- Carries a 27 g indoor toy quadcopter, guards its blade tips from the side, and stands and slides on the floor.
- Axes: x left, v rearward, w up the rotor axes, from the middle of the four duct lips.
- Four motors, 6.0 x 15 mm, at x ±22.6, v ±39.0; top faces at w 9.3 (front) and −16.1 (rear). Propeller blades, 31 mm across, turn 1 to 4 mm above these.
- Each motor's leads end in a 3.2 x 1.2 mm plug and run to the circuit board. Motors must be replaceable.
- Board seat at w −3.6; 1.4 mm screws at (0, −8) and (±9.7, 4.5).
- Body screws, 1.4 mm, at (0, −47.0, 15.2) and (0, 38.2, −9.5).
- Battery 17 x 7.5 x 32.5 mm, may swell 1 mm, changed by hand from the rear. Front lower edge at v −17.8, w −13.9; it slopes 18° down rearward, 3.3 mm above the floor.
- Knock: 15 N downward, midway between the two front or the two rear motors.
- 200,000 a year, at toy prices.

All motor axes are parallel, so one PP moulding pulled along them can hold everything without slides in the mould. PP is light and bends before it cracks.

Each duct has a 32.5 mm throat and a flared 37.5 mm lip round its propeller. An arm and two 1.4 mm struts carry the motor sleeve. Three flats, 5.88 mm across at the top and 5.7 mm at the slit foot, grip the can without barbs, so it can be pushed out again. The plug passes a 4.2 mm hole in the foot, and the leads lie in a track under the arm.

The ducts' front walls run down to the floor as skids. Two deep rails join the ducts and take the 15 N knock at about 15 MPa in bending, half of PP's yield. The struts are far weaker, and a knock straight on a sleeve can bend them.

For the battery, a 1.15 mm tongue presses the tail up against two shoes and hooks behind it. Ahead of the shoes there is 1 mm of room above for swelling.

The part in CadQuery (millimetres):

```python
"""Frame, drawn in the brief's x, v, w. Points (y, z), such as the battery's and its bay's lines, are level instead:
y rearward from the same middle, z up from the floor. Spans are along v. A duct, its arm and its motor's seat are drawn
from the middle of that duct's own lip, and then put in place."""

import math
import cadquery as cq

LEAN = 18  # the rotors lean forward, and so push the craft along the floor
ROTOR_X = 22.6
WHEELBASE = 82
LIP_Z = 22  # duct centres above the floor
COS, SIN = math.cos(math.radians(LEAN)), math.sin(math.radians(LEAN))
ROTOR_V, ROTOR_W = WHEELBASE / 2 * COS, WHEELBASE / 2 * SIN
LEFT, RIGHT, FRONT, REAR = 1, -1, -1, 1
ROTORS = [(LEFT, FRONT), (RIGHT, FRONT), (RIGHT, REAR), (LEFT, REAR)]  # side, end
DRAFT = 0.6
SHUT_OFF_ANGLE = 3  # where the halves of the frame's mould slide onto each other
LIP_R, LIP_EDGE, LIP_T, LIP_LAND = 18.75, 0.35, 0.6, 0.6
THROAT_R, THROAT_W = 16.25, -3.6
DUCT_H, DUCT_WALL = 6.5, 0.75
STRUT_D, STRUT_W, STRUT_ANGLE = 1.4, -5.7, 60
ARM_WIDTH, ARM_H, ARM_ROUND = 2.3, 1.8, 0.9
WINDOW_BOX, WINDOW_REACH = 3.8, 10.6  # the wide part of the arm stands out toward the middle of the craft
WINDOW_WALL, WINDOW_FROM, WINDOW_TO = 0.7, 4.9, 9.8
CLIP_AT, CLIP_WIDTH, CLIP_GAP = 8.1, 1.6, 1.1  # hook under the window
CLIP_TIP = 0.6  # its upturned tip; the leads click in over it one by one
TRACK_WIDTH = 1.4  # wire track under the arm
COLLAR_R, COLLAR_W, COLLAR_FOOT = 4.4, -2.9, -7.3
SLEEVE_R, SLEEVE_FOOT_R, SLEEVE_END_R, SLEEVE_END_W = 4, 3.7, 2.8, -21.1  # its foot takes the landings, and stands 0.8 below the leads
SLEEVE_HOLE, SLEEVE_FUNNEL = 4.2, 0.5  # the motor's plug drops through it
SLEEVE_SLIT = (1.6, 3.1)  # at its head and foot: it holds the leads and lets the sleeve spring
SLEEVE_BORE = (5.95, 6.25)  # at the shoulder and at the mouth
SLEEVE_FLATS, SLEEVE_LAND = (5.7, 5.88), 3  # three flats grip the 6 mm can, on a straight land in the slit foot and one in the closed collar
SLEEVE_LEAD_IN, SLEEVE_LEAD_ANGLE = 0.8, 25
SKID_TOP, SKID_FOOT = (-133, -70), (-129, -83)  # from and to, in degrees round a left duct
SKID_W, SKID_FOOT_R, SKID_WALL = -20, 15.4, 0.85
WEB_T, WEB_DROP, WEB_OFFSET, WEB_REACH = 1.1, 3.5, 8, 8.5  # webs between the ducts of a pair
BED_W = -0.5  # where they meet the lips
WIRE_GATE = 6.6  # the leads leave the tracks here, and rise between the webs
RAIL_X, RAIL_KINK_V = 9.7, 20
RAIL = [(5.5, -40, 1.4), (5.5, -36.3, 1.4), (7.3, -31, 1.6), (RAIL_X, -RAIL_KINK_V, 1.7), (RAIL_X, 3, 1.7), (RAIL_X, RAIL_KINK_V, 2.1),
        (7.3, 31, 2.3), (5.5, 36.3, 2), (5.5, 40, 2)]  # x, v, thickness at the front lips' level: each rail runs along both ducts to their arms
DECK_W, DECK_TO = -3.6, 9  # the board's seat on the rails
FRONT_RAMP, REAR_RAMP = [(-29.5, ROTOR_W - WEB_DROP), (-25, 1.5)], [(25.5, -13.4), (28.5, -13.5), (30.2, -ROTOR_W - WEB_DROP)]  # v, w: the rails pass under the shell's edge
KEEL_DEPTH = 6  # of the rails below the front ducts, at their cross web
BULKHEAD_V, BULKHEAD_T = -8, 1
TIE_W, TIE_H = -10, 6.5  # a web just behind the rails' rear kink
POST_D, POST_H, PILOT_D, PILOT_DEPTH = 3.2, 4.6, (1.16, 1.04), 4.6  # the pilot hole at its mouth and its floor
BOARD_POSTS = [(0, BULKHEAD_V), (RAIL_X, 4.5), (-RAIL_X, 4.5)]  # the left one takes the push on the battery socket
SEATS = [(-ROTOR_V - WEB_OFFSET, 15.55, 4.4), (38.2, -9.1, 4.7)]  # shell screws at nose and tail: v, w, seat diameter
SEAT_WALL = 0.37  # what forming leaves of the sheet there
MOTOR_W = -3.4  # below the duct's lip
MOTOR_L = 15
SCREW_D = 1.4
BOARD_T = 0.8
CELL_L = 30
CELL_T = 7.5
CELL_Y = -12.6
CELL_Z = 3.3
GUARD_L = 2.5
PACK_END, PACK_TOP = CELL_Y + CELL_L + GUARD_L, CELL_Z + CELL_T
BELLY_Z, BELLY_FROM = 1.3, -15
PINCH = [(6.5, BELLY_Z), (8.5, 8), (12, PACK_TOP), (35, PACK_TOP + 0.6)]  # the rails' lower edge from the end of the side walls on
BAY_X, SWELL = 9.3, 1  # half the bay's width at the top, and the room over the cell
SPAN_DEPTH = 20  # the spans and the tongue's width hold this far down, at the tongue's root
STOP_H, STOP_T = 4, 0.9
STRAP_SPAN, STRAP_T = (-19, -10.9), 1.1
SPRUE_V, SPRUE_HOLE = -14.3, 3.5  # the frame is fed in the middle of this strap, and the sprue drilled out
STRAP = [(-16, CELL_Z), (-8.5, CELL_Z), (-3.5, 2.3)]  # its top, with a lead-in
SHOE_SPAN, SHOE_X, SHOE_T = (9.4, 17), 5.5, 1
SHOE = [(12, PACK_TOP), (17, PACK_TOP), (22, PACK_TOP + 1.8)]  # its underside, with a lead-in
ROOT_SPAN, ROOT_Y, ROOT_T, ROOT_GUSSET = (-5.1, -0.8), 5.5, 1.5, 1.5  # the strap that the tongue grows from
TONGUE_END, TONGUE_X, TONGUE_T = 18.8, 4.7, 1.15
PRELOAD, PACK_PLAY = 0.6, 0.6  # the tongue is drawn as moulded, this far into the pack; play behind the pack
HOOK_H, HOOK_LAND, HOOK_RAMP = 1.5, 0.8, 6  # the entry ramp is also a thumb tab
HOOK_HOLD, HOOK_ENTRY = 65, 30  # its faces in degrees


def duct_place(side, end):
    return side * ROTOR_X, end * ROTOR_V, -end * ROTOR_W


def hover(y, z):
    """(v, w) of a point that is given from the floor."""
    return y * COS + (z - LIP_Z) * SIN, (z - LIP_Z) * COS - y * SIN


def above(z):
    """All the room from this height above the floor on."""
    level = cq.Plane(origin=(0, *hover(0, z)), xDir=(1, 0, 0), normal=(0, SIN, COS))
    return cq.Workplane(level).rect(200, 200).extrude(100)


def both_sides(half):
    return [*half, *[(-x, *rest) for x, *rest in half[::-1]]]


def across(half_width, span):
    return [(half_width, v) for v in span]


def side_prism(points, width=120):
    """A side view (v, w), drawn out across the craft."""
    return cq.Workplane("YZ").polyline(points).close().extrude(width / 2, both=True)


def turned(points):
    """A profile (radius, height), revolved."""
    return cq.Workplane("XZ").polyline(points).close().revolve(360, (0, 0, 0), (0, 1, 0))


def grown(outline, amount):
    """An outline with its sides moved outward and its corners kept sharp."""
    following = outline[1:] + outline[:1]
    area = sum(x * b - a * y for (x, y), (a, b) in zip(outline, following))
    corners = []
    for (x0, y0), (x, y), (x1, y1) in zip(outline[-1:] + outline[:-1], outline, following):
        before, after = cq.Vector(x - x0, y - y0).normalized(), cq.Vector(x1 - x, y1 - y).normalized()
        reach = math.copysign(1, area) * amount / (1 + before.dot(after))
        corners.append((x + (before.y + after.y) * reach, y - (before.x + after.x) * reach))
    return corners


def drafted(outline, w, depth, draft=DRAFT):
    """A block that narrows downward from its outline at height w."""
    foot = grown(outline, -depth * math.tan(math.radians(draft)))
    return (
        cq.Workplane(origin=(0, 0, w)).polyline(outline).close()
        .copyWorkplane(cq.Workplane(origin=(0, 0, w - depth))).polyline(foot).close()
        .loft(ruled=True)
    )


def cross_web(half_width, v, thick, w, depth):
    return drafted(both_sides(across(half_width, (v - thick / 2, v + thick / 2))), w, depth)


def skid():
    """The duct's front wall, carried down to the floor."""
    runner = cq.Workplane()
    for w, radius, wall, (start, end) in ((-DUCT_H, THROAT_R, DUCT_WALL, SKID_TOP), (SKID_W, SKID_FOOT_R, SKID_WALL, SKID_FOOT)):
        angles = [math.radians(a) for a in (start, (start + end) / 2, end)]
        inner, outer = [[(r * math.cos(a), r * math.sin(a)) for a in angles] for r in (radius, radius + wall)]
        runner = (
            runner.copyWorkplane(cq.Workplane(origin=(0, 0, w)))
            .moveTo(*inner[0]).threePointArc(inner[1], inner[2])
            .lineTo(*outer[2]).threePointArc(outer[1], outer[0])
            .close()
        )
    return runner.loft(ruled=True).intersect(above(0))


def sleeve_slit():
    """The slit in a left sleeve, on the side of its arm."""
    head, foot = SLEEVE_SLIT
    outline = both_sides([(foot / 2, SLEEVE_END_W - 0.1), (head / 2, COLLAR_FOOT - 0.1)])
    return cq.Workplane("YZ", origin=(-COLLAR_R - 1, 0, 0)).polyline(outline).close().extrude(COLLAR_R)


def sleeve_bore():
    """The motor's seat: lead-in, three flats, shoulder, and a funnel to the hole in the foot."""
    seat, (foot, mouth), hole = MOTOR_W - MOTOR_L, SLEEVE_BORE, SLEEVE_HOLE / 2
    bore = turned([(0, COLLAR_W), (0, SLEEVE_END_W), (hole + 0.1, SLEEVE_END_W), (hole, seat - SLEEVE_FUNNEL), (hole + SLEEVE_FUNNEL, seat), (foot / 2, seat), (mouth / 2, COLLAR_W)])
    flats = cq.Workplane()
    for size, land in zip(SLEEVE_FLATS, ((SLEEVE_END_W, seat + SLEEVE_LAND), (COLLAR_W - SLEEVE_LAND, COLLAR_W))):
        for w in land:
            # a triangle's corners lie twice as far out as its flats
            flats = flats.copyWorkplane(cq.Workplane(cq.Plane((0, 0, w), (-1, 0, 0), (0, 0, 1)))).polygon(3, 2 * size)
    throat = SLEEVE_FLATS[1] / 2 - 0.05
    lead_in = cq.Solid.makeCone(throat, throat + SLEEVE_LEAD_IN * math.tan(math.radians(SLEEVE_LEAD_ANGLE)), SLEEVE_LEAD_IN,
                                pnt=cq.Vector(0, 0, COLLAR_W - SLEEVE_LEAD_IN))
    return bore.intersect(flats.loft(ruled=True)).union(lead_in)


def duct():
    """A left duct with its struts, motor sleeve and skid."""
    outer, seat, arm_top = THROAT_R + DUCT_WALL, MOTOR_W - MOTOR_L, ARM_H - DUCT_H
    unit = (
        cq.Workplane("XZ")
        .moveTo(THROAT_R, THROAT_W)
        .lineTo(THROAT_R, -DUCT_H)
        .lineTo(outer, -DUCT_H)
        .lineTo(outer + 0.05, THROAT_W)
        .radiusArc((LIP_R, -LIP_T), 5)
        .lineTo(LIP_R, -LIP_EDGE)
        .radiusArc((LIP_R - LIP_EDGE, 0), -LIP_EDGE)
        .lineTo(LIP_R - LIP_LAND, 0)
        .radiusArc((THROAT_R, THROAT_W), -5)
        .close()
        .revolve(360, (0, 0, 0), (0, 1, 0))
        .union(skid())
    )
    strut = cq.Workplane("YZ", origin=(0, 0, STRUT_W)).circle(STRUT_D / 2).extrude(THROAT_R + DUCT_WALL / 2)
    for angle in (STRUT_ANGLE, -STRUT_ANGLE):
        unit = unit.union(strut.rotate((0, 0, 0), (0, 0, 1), angle))
    # motor sleeve with its collar
    sleeve = turned([(0, COLLAR_W), (0, SLEEVE_END_W), (SLEEVE_END_R, SLEEVE_END_W), (SLEEVE_FOOT_R, seat), (SLEEVE_R, COLLAR_FOOT), (COLLAR_R - 0.05, -DUCT_H - 0.2), (COLLAR_R, STRUT_W),
                     (COLLAR_R - 0.05, arm_top + 0.2), (SLEEVE_R, arm_top + 0.7), (SLEEVE_R - 0.1, COLLAR_W)])
    return unit.union(sleeve).cut(sleeve_bore()).cut(sleeve_slit())


def arm():
    """The arm of the front left duct: round-backed."""
    edge, inner = -ARM_WIDTH / 2, WINDOW_WALL - ARM_WIDTH / 2
    floor, tip = -DUCT_H - CLIP_GAP, inner + TRACK_WIDTH
    beam, box = [
        cq.Workplane("YZ", origin=(-reach, edge, -DUCT_H))
        .rect(width, ARM_H, centered=False)
        .extrude(reach - SLEEVE_BORE[1] / 2 - 0.2)
        .edges("|X and >Z").fillet(radius)
        for width, radius, reach in ((ARM_WIDTH, ARM_ROUND, THROAT_R + DUCT_WALL / 2), (WINDOW_BOX, 0.4, WINDOW_REACH))
    ]
    window = cq.Workplane(origin=(-WINDOW_TO, inner, -DUCT_H)).box(WINDOW_TO - WINDOW_FROM, WINDOW_BOX - 2 * WINDOW_WALL, ARM_H, centered=False)
    clip = side_prism([(edge, -DUCT_H), (edge, floor - WINDOW_WALL), (tip + CLIP_TIP, floor - WINDOW_WALL), (tip + CLIP_TIP, floor + CLIP_TIP), (tip, floor + CLIP_TIP),
                       (tip, floor), (inner, floor), (inner, -DUCT_H)], CLIP_WIDTH)
    return beam.union(box).cut(window).union(clip.translate((-CLIP_AT, 0, 0)))


def at_duct(shape, side, end):
    """A shape of the front left duct, mirrored into another one."""
    shape = shape if side == LEFT else shape.mirror("YZ")
    shape = shape if end == FRONT else shape.mirror("XZ")
    return shape.translate(duct_place(side, end))


def duct_bed(depth=25):
    """The cone under a duct's lip, which webs and rails rise to."""
    return turned([(0, BED_W), (0, -depth), (LIP_R + 0.05 + 0.012 * (depth + BED_W), -depth), (LIP_R + 0.05, BED_W)])


def duct_room():
    """The air passage, out to the middle of the duct's wall."""
    middle = THROAT_R + DUCT_WALL / 2
    return turned([(0, 1), (0, -DUCT_H), (middle, -DUCT_H), (middle + 0.05, THROAT_W), (middle + 0.55, -1.8), (LIP_R - LIP_LAND + 0.1, -LIP_EDGE), (LIP_R - LIP_LAND + 0.1, 1)])


def top_line():
    """Side view of the chassis' upper edge: front webs, ramp, the board's seat, ramp, rear webs."""
    return [(-80, FRONT_RAMP[0][1]), *FRONT_RAMP, (-RAIL_KINK_V, DECK_W), (DECK_TO, DECK_W), *REAR_RAMP, (80, REAR_RAMP[-1][1])]


def belly_line():
    """Side view of the chassis' lower edge: from the front arms down to the bay's side walls, up over the pack's tail, and on to the rear arms."""
    front, rear, arms = ROTOR_W - DUCT_H, -ROTOR_W - DUCT_H, ROTOR_V - ARM_WIDTH
    bay = [hover(y, z) for y, z in ((BELLY_FROM, BELLY_Z), *PINCH)]
    return [(-80, front), (-arms, front), (WEB_OFFSET - ROTOR_V, front - KEEL_DEPTH), *bay, (arms, rear), (80, rear)]


def well(*steps):
    """A block in the battery bay that narrows downward, from its steps (half width, v). The mould's upper half comes down in it:
    its outer flanks form the rails, and its other faces shut on the lower half."""
    outline = grown(both_sides(steps), SPAN_DEPTH * math.tan(math.radians(SHUT_OFF_ANGLE)))
    flanks = cross_web(steps[0][0], 0, WHEELBASE, 0, 30)
    return drafted(outline, 0, 30, SHUT_OFF_ANGLE).intersect(flanks)


def raised(line, rise):
    return [(y, z + rise) for y, z in line]


def tongue_lines():
    """Top and underside of the tongue, from its root to the end of its hook. It stays below the pouch, and presses on the taped end."""
    entry = math.radians(HOOK_ENTRY)
    knee, pad = cq.Vector(CELL_Y + CELL_L, CELL_Z), cq.Vector(PACK_END + PACK_PLAY, CELL_Z + PRELOAD)
    crest = pad + cq.Vector(HOOK_H / math.tan(math.radians(HOOK_HOLD)), HOOK_H)
    brow = crest + cq.Vector(HOOK_LAND, 0)
    tip = brow + cq.Vector(HOOK_RAMP * math.cos(entry), -HOOK_RAMP * math.sin(entry))
    root = [(-1, BELLY_Z), (ROOT_Y, BELLY_Z)]
    top = (knee, pad, crest, brow, tip)
    under = (knee - cq.Vector(0, TONGUE_T), pad + cq.Vector(0.7, -TONGUE_T), brow - cq.Vector(0, TONGUE_T + 0.1), tip - cq.Vector(0, 0.6))
    return [*raised(root, ROOT_T), *[(p.x, p.y) for p in top]], [*root, *[(p.x, p.y) for p in under]]


def shelves():
    """What holds the battery, each with its top, its underside and the well that it is cut to: front strap, tongue, shoes."""
    neck = ROOT_SPAN[1]
    tongue_plan = [*across(RAIL_X, ROOT_SPAN), (TONGUE_X + ROOT_GUSSET, neck), (TONGUE_X, neck + ROOT_GUSSET), (TONGUE_X, TONGUE_END)]
    return [(STRAP, raised(STRAP, -STRAP_T), well(*across(RAIL_X, STRAP_SPAN))), (*tongue_lines(), well(*tongue_plan)), (raised(SHOE, SHOE_T), SHOE, well(*across(RAIL_X, SHOE_SPAN)))]


def battery_bay():
    stop_v, stop_w = hover(CELL_Y, CELL_Z)
    strap, tongue, shoes = [block.intersect(side_prism([hover(y, z) for y, z in (*top, *under[::-1])])) for top, under, block in shelves()]
    gap = well(*across(SHOE_X, (0, RAIL_KINK_V))).intersect(above(PACK_TOP - 1))  # the gap between the shoes
    stop = side_prism([(stop_v, stop_w - 0.3), (stop_v - 0.05, stop_w + STOP_H), (stop_v - STOP_T + 0.05, stop_w + STOP_H), (stop_v - STOP_T, stop_w - 0.1)], 2 * RAIL_X)
    sprue = cq.Workplane(origin=(0, SPRUE_V, 0)).circle(SPRUE_HOLE / 2).extrude(60, both=True)
    return strap.union(tongue).union(shoes).cut(gap).union(stop).cut(sprue)


def chassis():
    """Rails, webs, bulkhead, the board's posts and the battery bay; all of them taper downward."""
    deck = cross_web(RAIL_X, BULKHEAD_V, BULKHEAD_T, DECK_W, POST_H - 0.2)
    for x, v in BOARD_POSTS:
        deck = deck.union(cq.Solid.makeCone(POST_D / 2 - 0.1, POST_D / 2, POST_H, pnt=cq.Vector(x, v, DECK_W - POST_H)))
    deck = deck.cut(well(*across(POST_D, STRAP_SPAN[1:] + ROOT_SPAN[:1])).cut(above(PACK_TOP + SWELL)))

    left, right = [
        drafted([*[(side * x + t / 2, v) for x, v, t in RAIL], *[(side * x - t / 2, v) for x, v, t in RAIL[::-1]]], ROTOR_W, 40)
        for side in (LEFT, RIGHT)
    ]
    body = left.union(right)
    for span in (STRAP_SPAN, ROOT_SPAN, SHOE_SPAN):  # over each shelf the rails' inner faces lean the other way
        body = body.union(well(*across(RAIL_X, span))).cut(well(*across(BAY_X, span)))
    for end, offset, thick in ((FRONT, -WEB_OFFSET, WEB_T), (FRONT, 0, ARM_WIDTH), (FRONT, WEB_OFFSET, WEB_T), (REAR, -WEB_OFFSET, WEB_T), (REAR, 0, ARM_WIDTH)):
        body = body.union(cross_web(WEB_REACH, end * ROTOR_V + offset, thick, -end * ROTOR_W, DUCT_H))
    body = body.union(cross_web(RAIL_X, RAIL_KINK_V + WEB_T, WEB_T, TIE_W, TIE_H))

    air = side_prism([*top_line(), (80, 30), (-80, 30)])
    bed, room = duct_bed(), duct_room()
    for side, end in ROTORS:
        air = air.cut(bed.translate(duct_place(side, end)))
    for side, end in ROTORS:
        air = air.union(room.translate(duct_place(side, end)))
    return body.cut(air).cut(side_prism([*belly_line(), (80, -40), (-80, -40)])).union(deck).union(battery_bay())


def make_frame():
    frame = chassis()
    left_duct, front_left_arm = duct(), arm()
    for side, end in ROTORS:
        unit = left_duct if side == LEFT else left_duct.mirror("YZ")
        frame = frame.union(unit.translate(duct_place(side, end))).union(at_duct(front_left_arm, side, end))
    # posts for the shell
    tops = [(0, v, w - SEAT_WALL) for v, w, _ in SEATS]
    for (x, v, w), end in zip(tops, (FRONT, REAR)):
        foot = -end * ROTOR_W - WEB_DROP
        frame = frame.union(cq.Solid.makeCone(POST_D / 2, POST_D / 2 - 0.1, w - foot, pnt=cq.Vector(x, v, foot)))
        frame = frame.union(cq.Solid.makeCone(POST_D / 2 - 0.1, POST_D / 2, 1.5, pnt=cq.Vector(x, v, foot - 1.5)))
    # pilot holes with a lead-in
    for spots, depth in ((tops, PILOT_DEPTH), ([(x, v, DECK_W) for x, v in BOARD_POSTS], PILOT_DEPTH - BOARD_T)):
        pilot = turned([(0, 0), (0, -depth), (PILOT_D[1] / 2, -depth), (PILOT_D[0] / 2, -0.25), (SCREW_D / 2 + 0.1, 0)])
        for spot in spots:
            frame = frame.cut(pilot.translate(spot))
    # wire tracks under the arms, and their gates toward the board
    for end in (FRONT, REAR):
        v, w = end * ROTOR_V, -end * ROTOR_W + STRUT_W
        track = cq.Workplane(origin=(0, v, w)).rect(2 * (ROTOR_X - CLIP_AT) - CLIP_WIDTH - 0.2, TRACK_WIDTH).extrude(-1)
        gate = cq.Workplane(origin=(0, v - end * ARM_WIDTH / 2, w)).rect(WIRE_GATE, ARM_WIDTH).extrude(-1)
        frame = frame.cut(track).cut(gate)
    return frame


result = make_frame()
```
